- Holds a felt pen upright over an egg and lets it rise and fall on a hinge.
- Datum: the hinge axis, level. "Ahead" is toward the pen.
- Hinge: a ground dowel, 3 m6 x 26 mm, turns in two lugs 18.8 mm apart. A coil spring, 4.2 mm across and 5.4 long when fitted, pushes with 0.9 N from the left lug to take up end float.
- Pen: 9 to 11 mm thick; a 10.2 mm pen stands 49.5 ahead. It must slide for height and clamp.
- Stops on the arm: a plate 6.4 behind the hinge ends the fall at level. A 5.2 mm boss, 8.9 below and 0.5 ahead, ends the rise at 35°.
- A lifter slides on the underside, about 8.5 ahead, with 1.2 N.
- Weight alone lowers the pen; users may add a rubber band.
- 100 a year.

Sideways play at the hinge is magnified at the nib, so the dowel is pressed into the holder, in a 2.97 mm bore, and turns only in the lugs. The body is 18 mm wide. A 0.4 mm collar bears on the right lug, and the spring sits in a 5 mm deep pocket on the left and keeps it there.

The pen stands in a 90° vee, which centres any thickness sideways. An M4 screw in a trapped nut presses it in from the front. The opening is 12.5 mm wide and takes pens of 8 to 12 mm.

The heel does both stops. Its lower corner reaches 6.4 mm back and meets the plate at level, and its underside meets the boss at 35°. Its back slopes, so that the top corner clears the plate on the way up.

A small screw in the side can hook a rubber band. The holder is printed in PETG on its underside, which gives the lifter a smooth face.

The part in FreeCAD (millimetres):

```python
"""Pen holder. The heel's lower corner meets the arm when the holder is level."""

import math
import FreeCAD as App
import Part
from FreeCAD import Vector

LEAD_IN = 0.5
EDGE = 0.5
NUT_M4 = (4, 7, 3.2)
NUT_PLAY = 0.3
ARM_T = 4.6
FORK_GAP = 18.8
HINGE_Y = -11
HINGE_PRESS_D = 2.97
HOLDER_L, HOLDER_W, HOLDER_H, HEEL_TOP = 68.5, 18, 10, 3.5
PEN_AT, PEN_ROOM_W, PEN_ROOM_END = 49.5, 12.5, 58
CLAMP_NUT_AT = 61
M4_CLEAR = 4.3
RECESS_X, RECESS_W, RECESS_FROM, RECESS_TO, RECESS_DEPTH = 3.5, 4, 3.5, 21, 2.5
THRUST_D, THRUST_L = 6, (FORK_GAP - HOLDER_W) / 2
SPRING_L = 5.4
SPRING_ROOM_D = 4.8
BAND_SCREW_AT, BAND_SCREW_L, BAND_SCREW_OUT, BAND_PILOT = 10, 10, 4, 1.5
PEN_D = 10.2

X, Y, Z = Vector(1, 0, 0), Vector(0, 1, 0), Vector(0, 0, 1)


def both_sides(half):
    """A closed outline from its right half."""
    return half + [(-u, v) for u, v in reversed(half) if u]


def polygon(points):
    """A flat face from its corners."""
    return Part.Face(Part.makePolygon(points + points[:1]))


def turned(profile):
    """A solid of revolution about Z, from points (radius, z)."""
    return polygon([Vector(r, 0, z) for r, z in profile]).revolve(Vector(0, 0, 0), Z, 360)


def bore(mouth, into, d, depth):
    """The cutter for a hole with a lead-in at its mouth."""
    r = d / 2
    cutter = turned([(0, 0), (r + LEAD_IN, 0), (r, LEAD_IN), (r, depth), (0, depth)])
    cutter.Placement = App.Placement(mouth, App.Rotation(Z, into))
    return cutter


def nut_slot(nut, reach):
    """A captive nut's outline, as points (x, z), with its way out along +Z."""
    r = (nut[1] + NUT_PLAY) / 2
    return both_sides([(r, reach), (r, -r * math.tan(math.pi / 6)), (0, -r / math.cos(math.pi / 6))])


room, half = -HINGE_Y - ARM_T, HOLDER_H / 2
vee = PEN_AT - PEN_D / math.sqrt(2)

side = [(-HOLDER_L, -half), (room, -half), (HEEL_TOP, half), (-HOLDER_L, half)]
holder = polygon([Vector(-HOLDER_W / 2, y, z) for y, z in side]).extrude(X * HOLDER_W)
# The four long edges
holder = holder.makeChamfer(EDGE, [e for e in holder.Edges if e.BoundBox.YLength > HOLDER_L])

# The clamp screw presses the pen into a 90 degree vee
pen_room = both_sides([(PEN_ROOM_W / 2, -PEN_ROOM_END), (PEN_ROOM_W / 2, -vee - PEN_ROOM_W / 2), (0, -vee)])
holder = holder.cut(polygon([Vector(x, y, -half) for x, y in pen_room]).extrude(Z * HOLDER_H))
nut_room = polygon([Vector(x, -CLAMP_NUT_AT, z) for x, z in nut_slot(NUT_M4, half)])
holder = holder.cut(nut_room.extrude(Y * -(NUT_M4[2] + NUT_PLAY)))
holder = holder.cut(Part.makeCylinder(M4_CLEAR / 2, HOLDER_L - PEN_AT, Vector(0, -HOLDER_L, 0), Y))

holder = holder.cut(Part.makeBox(RECESS_W, RECESS_TO - RECESS_FROM, RECESS_DEPTH,
                                 Vector(RECESS_X - RECESS_W / 2, -RECESS_TO, half - RECESS_DEPTH)))

# A light spring in a pocket on the left keeps a collar against the right lug, so that the holder has no end float
holder = holder.fuse(Part.makeCylinder(THRUST_D / 2, THRUST_L, Vector(HOLDER_W / 2, 0, 0), X)).removeSplitter()
holder = holder.cut(bore(Vector(-HOLDER_W / 2, 0, 0), X, SPRING_ROOM_D, SPRING_L - THRUST_L))
holder = holder.cut(Part.makeCylinder(HINGE_PRESS_D / 2, FORK_GAP, Vector(-FORK_GAP / 2, 0, 0), X))
holder = holder.cut(Part.makeCylinder(BAND_PILOT / 2, BAND_SCREW_L - BAND_SCREW_OUT + 1,
                                      Vector(HOLDER_W / 2, -BAND_SCREW_AT, 0), -X))

result = holder.removeSplitter()
Part.show(result)
```
